Noodle cutters work in pairs that turn against each other. Each cutter carries one of these gears on its end, outside the machine's side plate.

- The two shafts of a pair lie 16 mm apart and turn 1:1. Bearing play can add 0.2 mm.
- The next pair's nearest shaft is 19.5 mm away and must not be touched.
- Shaft end: 8 mm diameter with two flats 6 mm apart, 6 mm long, beyond a shoulder of 8.85 mm. A ring in the cover stops the gear 6.4 mm from that shoulder.
- The gear goes on by hand, late in assembly, and must come off for cleaning.
- Torque: up to 4 N·m, by hand crank; greased once.
- 300,000 a year, six in each machine.

At 300,000 a year a small spur gear is a pressing job: sintered steel, hardened and oiled, with one outline from face to face and no cutting.

A 1:1 pair at 16 mm centres gives 16 teeth of module 1. The tip diameter is 18 mm, which leaves 1.5 mm to the next pair's gear. The teeth overlap by 2 mm, and by 1.8 mm with the play taken up.

The gear is 6 mm wide, the full length of the flats. The tooth force is 4 N·m / 8 mm = 500 N, which bends the root at about 280 MPa (form factor 0.295). A narrower gear would raise that in proportion.

The bore copies the flatted shaft with 0.03 mm of play on each side, so the gear slips on and the flats carry the torque, at about 140 MPa on their edges. Between bore and tooth roots 2.7 mm of metal remains.

CAD program (FreeCAD, mm):

```python
"""Cutter gear."""

import math

import FreeCAD as App
import Part
from FreeCAD import Vector


def polar(radius, angle, origin=(0, 0)):
    return Vector(origin[0] + radius * math.cos(math.radians(angle)), origin[1] + radius * math.sin(math.radians(angle)), 0)


MODULE = 1
BACKLASH = 0.12
CUTTER_GEAR_W = 6
GEAR_SEAT, GEAR_FLATS, KEY_PLAY = 8, 6, 0.03  # the gear slips on two flats; play on each side
CENTRES = 16
TEETH = round(CENTRES / MODULE)


def flatted(diameter, flats, length, play=0):
    """A round section with two flats, square to X."""
    across = flats + 2 * play
    flat_bar = Part.makeBox(across, 2 * diameter, length, Vector(-across / 2, -diameter, 0))
    return Part.makeCylinder(diameter / 2 + play, length).common(flat_bar)


teeth = TEETH
width = CUTTER_GEAR_W
bore = flatted(GEAR_SEAT, GEAR_FLATS, width, KEY_PLAY)

pitch = MODULE * teeth / 2
base, root = pitch * math.cos(math.radians(20)), pitch - 1.25 * MODULE
involute = lambda r: math.tan(math.acos(base / r)) - math.acos(base / r)
half = lambda r: math.degrees((math.pi * MODULE - BACKLASH) / 4 / pitch + involute(pitch) - involute(r))
flank = [polar(root - 0.25, half(base)), *(polar(r, half(r)) for r in (max(base, pitch - 0.7 * MODULE), pitch + 0.2 * MODULE, pitch + MODULE))]
other = [Vector(p.x, -p.y, 0) for p in flank]
outline = Part.Wire([
    Part.LineSegment(flank[0], flank[1]).toShape(),
    Part.Arc(flank[1], flank[2], flank[3]).toShape(),
    Part.LineSegment(flank[3], other[3]).toShape(),
    Part.Arc(other[3], other[2], other[1]).toShape(),
    Part.LineSegment(other[1], other[0]).toShape(),
    Part.LineSegment(other[0], flank[0]).toShape(),
])
tooth = Part.Face(outline).extrude(Vector(0, 0, width))

wheel = Part.makeCylinder(root, width)
wheel = wheel.multiFuse(
    [tooth.rotated(Vector(0, 0, 0), Vector(0, 0, 1), i * 360 / teeth) for i in range(teeth)]
).removeSplitter()

root_edges = [
    e
    for e in wheel.Edges
    if abs(e.tangentAt(e.FirstParameter).z) > 0.99
    and abs(math.hypot(e.CenterOfMass.x, e.CenterOfMass.y) - root) < 0.01
]
result = wheel.makeFillet(0.3 * MODULE, root_edges).cut(bore)
Part.show(result)
```
